House wiring enters a voltage stabiliser through its steel top. This part insulates and holds the three terminals there. Datum: a point on the top's surface; x right, y back, z up; mm.

- Opening in the top: x ±40.5, y -45 to 33.5. The sheet is 1.36 thick with its paint. M4 nuts lie under it at x ±37.5, y 40.5.
- Three M6 studs at x -26, 0, 26 and y -32. Each has a hexagon 10 across flats and 6 high, whose underside is at z -12. The studs must not turn when nuts are tightened.
- Cable lugs, 36 long, lie behind the studs. Their cores, up to 16 mm², leave at the back.
- A clamp presses the cores down at y 39, in grooves 9, 18 and 9 wide in line with the studs. Its M3 screws are at x ±15.25.
- A steel cover leaves 87.6 of width, 12.8 of height and y -48.3 to 48.5.
- Up to 265 V between neighbours; flame-retardant.
- 3,000 a year.

Live studs in a steel top call for an insulating tub, and its barriers, pockets and grooves come free in a moulding. PBT with 30% glass and a V0 rating is stiff and flame-retardant.

The well is 12 mm deep with 2.5 mm walls, and leaves 60 mm behind the studs for a lug and the bend of its core. Ribs 1.6 thick part it into three bays and rise 9 mm above the top. Hexagon pockets, 10.3 across flats and 3 deep, keep the studs from turning.

Only the rear edge gets screws. In front, two toes reach 2 mm under the sheet, with a gap of 1.7 for its 1.36 of painted thickness. The part drops in, slides forward and is screwed down behind. The rim is notched above the toes, so the mould forms them without a slide.

The gap allows for more than the sheet. The 0.8 fillet under the rim meets the edge of the opening, 0.5 from the well, and holds the rim up by 0.06, so the toes need 1.42; sheet, paint and moulding may take another 0.2, which makes 1.62. A gap of 1.4 would bind. At nominal sizes, 1.7 leaves the front 0.28 of play.

A groove for each bay runs through the rear wall and over the rim, then slopes into the well at 15 degrees, so that the cores are guided down to their lugs.

CAD program (FreeCAD, mm):

```python
"""Terminal base. A well with three bays, sunk into the top, hooked under it in front and screwed down behind; its rear wall guides the cables in."""

from math import cos, pi, radians, sin, tan
import FreeCAD as App
import Part
from FreeCAD import Vector

SIDES = (-1, 1)
CLEAR = {3: 3.4, 4: 4.5, 5: 5.5, 6: 6.6}
SHEET = 1.2
CORNER_GAP = 0.5
DRAFT, ROOT_R, CORED_R = 1, 0.8, 0.5  # of mouldings; the barriers above the rim have half the draft, stud pockets and holes none
PLAY = 0.1
WINDOW_PLAY = 1
LID_H = 14
TRAY_RIM, TRAY_WELL, TRAY_DEPTH, TRAY_WALL = (86, 96), (80, 75), 12, 2.5
WELL_Y = -7
STUD_PITCH, STUD_Y = 26, -32  # M6 studs for cable lugs: line out, neutral, line in
STUD_AF = 10
STUD_COLLAR = 6
STUD_HOLE = 6.4
STUD_PLAY = 0.15
TRAY_R, TRAY_RIB, TRAY_RIB_H, STUD_BOSS_D = 2, 1.6, 9, 15
TRAY_SCREW_PITCH, TRAY_SCREW_Y = 75, 40.5
TOE_W, TOE_L, TOE_GAP, TOE_LEAD = 12, 2.5, SHEET + 0.5, 0.6  # two toes hold the front under the coated top, on whose edge the rim's fillet rides
GRIP_GROOVES = (9, 18, 9)
GRIP_SEAT = 1.5
CABLE_PLAY, CABLE_GROOVE_R, CABLE_RAMP = 1, 2.5, 15
GRIP_Y = 39
GRIP_LAND = STUD_PITCH - sum(GRIP_GROOVES[:2]) / 2
GRIP_PITCH = GRIP_GROOVES[1] + GRIP_LAND


def level(part, z):
    """The edges that lie at this height."""
    return [e for e in part.Edges if all(abs(v.Z - z) < 0.001 for v in e.Vertexes)]


def rectangle(width, length, r, centre):
    """A wire with round corners, or sharp ones if r is 0."""
    corners = [centre + Vector(sx * (width / 2 - r), sy * (length / 2 - r), 0)
               for sx, sy in ((1, 1), (-1, 1), (-1, -1), (1, -1))]
    if r == 0:
        return Part.makePolygon(corners + corners[:1])
    arcs = [Part.makeCircle(r, c, Vector(0, 0, 1), 90 * i, 90 * (i + 1)) for i, c in enumerate(corners)]
    edges = []
    for i, arc in enumerate(arcs):
        following = arcs[(i + 1) % 4]
        edges += [arc, Part.makeLine(arc.valueAt(arc.LastParameter), following.valueAt(following.FirstParameter))]
    return Part.Wire(edges)


def drafted(width, length, r, base, height, draft=DRAFT):
    """A block that narrows away from its base, up or down."""
    inset = abs(height) * tan(radians(draft))
    end = rectangle(width - 2 * inset, length - 2 * inset, r - inset if r else 0, base + Vector(0, 0, height))
    return Part.makeLoft([rectangle(width, length, r, base), end], True, True)


def cable_grooves(play, depth):
    """One for each stud, upright in the XZ plane, open toward +z."""
    lean = radians(2 * DRAFT)
    t = CABLE_GROOVE_R / tan(radians(45 + DRAFT))
    faces = []
    for k, width in enumerate(GRIP_GROOVES, -1):
        top = width / 2 + play
        half = top - depth * tan(lean)
        centre, corner = Vector(half - t, 0, CABLE_GROOVE_R), Vector(half, 0, 0)
        side = [
            Vector(half - t, 0, 0),
            centre + (corner - centre).normalize() * CABLE_GROOVE_R,
            Vector(half + t * sin(lean), 0, t * cos(lean)),
            Vector(top, 0, depth),
        ]
        a, b, c, d = [Vector(k * STUD_PITCH + p.x, 0, p.z) for p in side]
        e, f, g, h = [Vector(k * STUD_PITCH - p.x, 0, p.z) for p in side]
        curves = [Part.LineSegment(e, a), Part.Arc(a, b, c), Part.LineSegment(c, d),
                  Part.LineSegment(d, h), Part.LineSegment(h, g), Part.Arc(g, f, e)]
        faces.append(Part.Face(Part.Wire([curve.toShape() for curve in curves])))
    return Part.makeCompound(faces)


inner = [size - 2 * TRAY_WALL for size in TRAY_WELL]
wall_h, rear = LID_H - SHEET - CORNER_GAP, TRAY_RIM[1] / 2
well_front, well_rear = (WELL_Y + s * TRAY_WELL[1] / 2 for s in SIDES)
studs = [k * STUD_PITCH for k in (-1, 0, 1)]

base = drafted(*TRAY_RIM, TRAY_R, Vector(0, 0, 0), wall_h)

# leaves the rim and the rear wall
wall_y = rear - TRAY_WALL
step = Part.Face(Part.makePolygon([Vector(-TRAY_RIM[0], y, z) for y, z in (
    (-TRAY_RIM[1], TRAY_WALL),
    (wall_y - wall_h * tan(radians(DRAFT)), TRAY_WALL),
    (wall_y, TRAY_WALL + wall_h),
    (-TRAY_RIM[1], TRAY_WALL + wall_h),
    (-TRAY_RIM[1], TRAY_WALL),
)])).extrude(Vector(2 * TRAY_RIM[0], 0, 0))
step = step.makeFillet(ROOT_R, [e for e in level(step, TRAY_WALL) if all(v.Y > 0 for v in e.Vertexes)])
base = base.cut(step)

well = drafted(*TRAY_WELL, TRAY_R + TRAY_WALL, Vector(0, WELL_Y, 0), -TRAY_DEPTH - TRAY_WALL)
well = well.makeFillet(TRAY_WALL, level(well, -TRAY_DEPTH - TRAY_WALL))
base = base.fuse(well).removeSplitter()
base = base.makeFillet(ROOT_R, [e for e in level(base, 0)
                                if all(abs(v.X) < TRAY_WELL[0] / 2 + 0.01 for v in e.Vertexes)])

# toes
toes = []
for s in SIDES:
    toe = drafted(TOE_W, 2 * TOE_L, 0, Vector(s * STUD_PITCH, well_front, -TOE_GAP), -TRAY_WALL)
    toes.append(toe.makeChamfer(TOE_LEAD, [e for e in level(toe, -TOE_GAP)
                                           if e.CenterOfMass.y < well_front - TOE_L + 0.01]))
base = base.multiFuse(toes).removeSplitter()

# the rim is notched over them, so that the mould needs no slide
for s in SIDES:
    base = base.cut(drafted(TOE_W + WINDOW_PLAY, 2 * TOE_L, 0,
                            Vector(s * STUD_PITCH, well_front + PLAY - TOE_L, -TOE_GAP),
                            TOE_GAP + TRAY_WALL, -DRAFT))

# bays
side_w = (inner[0] - STUD_PITCH - TRAY_RIB) / 2
side_x = (inner[0] - side_w) / 2
for x, width in ((-side_x, side_w), (0, STUD_PITCH - TRAY_RIB), (side_x, side_w)):
    bay = drafted(width, inner[1], TRAY_R, Vector(x, WELL_Y, TRAY_WALL), -TRAY_DEPTH - TRAY_WALL)
    base = base.cut(bay.makeFillet(TRAY_R / 2, level(bay, -TRAY_DEPTH)))

grooves = cable_grooves(CABLE_PLAY, wall_h).translated(Vector(0, 0, GRIP_SEAT))
base = base.cut(grooves.extrude(Vector(0, rear, 0)))
ramp = Vector(0, -cos(radians(CABLE_RAMP)), -sin(radians(CABLE_RAMP))) * (2 * TRAY_WALL)
base = base.cut(grooves.translated(Vector(0, well_rear, 0)).extrude(ramp))  # the grooves slope into the well

# the barriers rise over the studs
barriers = [drafted(TRAY_RIB, inner[1] + TRAY_WALL, CORED_R, Vector(s * STUD_PITCH / 2, WELL_Y, TRAY_WALL),
                    TRAY_RIB_H - TRAY_WALL, DRAFT / 2) for s in SIDES]
base = base.multiFuse(barriers).removeSplitter()

# bosses, whose pockets keep the studs from turning
boss_r, boss_h = STUD_BOSS_D / 2, STUD_COLLAR / 2
bosses = [Part.makeCone(boss_r, boss_r - boss_h * tan(radians(DRAFT)), boss_h, Vector(x, STUD_Y, -TRAY_DEPTH))
          for x in studs]
base = base.multiFuse(bosses).removeSplitter()
base = base.makeFillet(ROOT_R, [e for e in level(base, -TRAY_DEPTH)
                                if isinstance(e.Curve, Part.Circle) and abs(e.Curve.Radius - boss_r) < 0.001])

corner_r = (STUD_AF / 2 + STUD_PLAY) / cos(pi / 6)
pocket = Part.Face(Part.makePolygon([
    Vector(corner_r * cos(i % 6 * pi / 3), corner_r * sin(i % 6 * pi / 3), 0) for i in range(7)
])).extrude(Vector(0, 0, boss_h))
pocket = pocket.makeFillet(ROOT_R, [e for e in pocket.Edges if e.BoundBox.ZLength > boss_h / 2])
for x in studs:
    base = base.cut(pocket.translated(Vector(x, STUD_Y, -TRAY_DEPTH)))

holes = [(x, STUD_Y, STUD_HOLE) for x in studs]
holes += [(s * TRAY_SCREW_PITCH / 2, TRAY_SCREW_Y, CLEAR[4]) for s in SIDES]
holes += [(s * GRIP_PITCH / 2, GRIP_Y, CLEAR[3]) for s in SIDES]
for x, y, d in holes:
    base = base.cut(Part.makeCylinder(d / 2, 2 * LID_H, Vector(x, y, -TRAY_DEPTH - 2 * TRAY_WALL)))

result = base.removeSplitter()
Part.show(result)
```
